A small centrifuge hangs its motor, shaft upward, on four rubber mounts below the housing's deck. This part joins motor and mounts. Datum: the motor's top face on the shaft's axis, z up.

- Motor: 27.7 mm in diameter, with a 10 mm boss on its face and two M2.5 threads at x ±8 mm.
- Mounts at (±29, ±14) mm. Each grips the edge of a 12 mm hole in a plate 1.5 mm thick, with its underside at z −12.5.
- The deck lies between the two levels. Its only opening is round, 42 mm across, from z −2.7 to −8.5. The drive sways, so keep at least 1.5 mm clear.
- Pulling the rotor off lifts the motor with up to 23 N. Imbalance adds 1.3 N, turning at 5,000 rpm.
- Indoor air, 4 to 40 °C.
- 20,000 a year.

The motor's face lies above the deck and the mounts lie below it, so the part is a hat: a top that rises through the opening, two legs, and two flanges underneath. One strip of 1.5 mm galvanised sheet gives this shape in a progressive die, and the mounts already ask for that thickness.

The top is 18 mm wide. Its legs' outer faces stand at x ±17, so the corners reach a radius of 19.2 mm, 1.8 mm inside the opening. The inner faces at ±15.5 clear the motor by 1.65 mm.

The weakest section is beside the 10.1 mm boss hole, where 7.9 mm of width is left. Half of 23 N on an arm of 21 mm gives 82 MPa, without counting the motor's own stiffness. The steel's tensile strength is at least 270 MPa.

Each flange is 46 mm long and leaves 3 mm round the mount holes. The holes start 4.5 mm from the bend, so bending doesn't pull them oval.

The part in build123d (millimetres):

```python
"""Motor bracket. A hat of sheet; the motor's face lies on z = 0."""

from build123d import *

SIDES = (-1, 1)
MOTOR_BOSS_D = 10
MOTOR_SCREW_X = 8
SHEET, BEND_R, BRACKET_W, LEG_X, LEG_H = 1.5, 1.5, 18, 15.5, 12.5
MOUNT_X, MOUNT_Y, FLANGE_EDGE, FLANGE_R = 29, 14, 9, 3
MOUNT_HOLE = 12
MOUNTS = [(i * MOUNT_X, j * MOUNT_Y) for i in SIDES for j in SIDES]
BRACKET_HOLES = [(0, 0, MOTOR_BOSS_D + 0.1), *[(side * MOTOR_SCREW_X, 0, 2.8) for side in SIDES]]

end = MOUNT_X + FLANGE_EDGE
with BuildPart() as bracket:
    with BuildSketch(Plane.XZ) as section:
        Polygon((0, 0), (LEG_X, 0), (LEG_X, -LEG_H), (end, -LEG_H), (end, SHEET - LEG_H), (LEG_X + SHEET, SHEET - LEG_H), (LEG_X + SHEET, SHEET), (0, SHEET), align=None)
        for corner, r in (((LEG_X, 0), BEND_R), ((LEG_X + SHEET, SHEET - LEG_H), BEND_R), ((LEG_X, -LEG_H), BEND_R + SHEET), ((LEG_X + SHEET, SHEET), BEND_R + SHEET)):
            fillet(section.vertices().sort_by_distance(corner)[0], r)
        mirror(about=Plane.YZ)
    extrude(amount=MOUNT_Y + FLANGE_EDGE, both=True)
    with BuildSketch() as outline:
        Rectangle(2 * MOUNT_X, BRACKET_W)
        with Locations([(side * MOUNT_X, 0) for side in SIDES]):
            RectangleRounded(2 * FLANGE_EDGE, 2 * (MOUNT_Y + FLANGE_EDGE), FLANGE_R)
        fillet(outline.vertices().filter_by(lambda v: abs(abs(v.Y) - BRACKET_W / 2) < 0.01), SHEET)
        for x, y, d in [*BRACKET_HOLES, *[(x, y, MOUNT_HOLE) for x, y in MOUNTS]]:
            with Locations((x, y)):
                Circle(d / 2, mode=Mode.SUBTRACT)
    extrude(amount=2 * LEG_H, both=True, mode=Mode.INTERSECT)

result = bracket.part
```
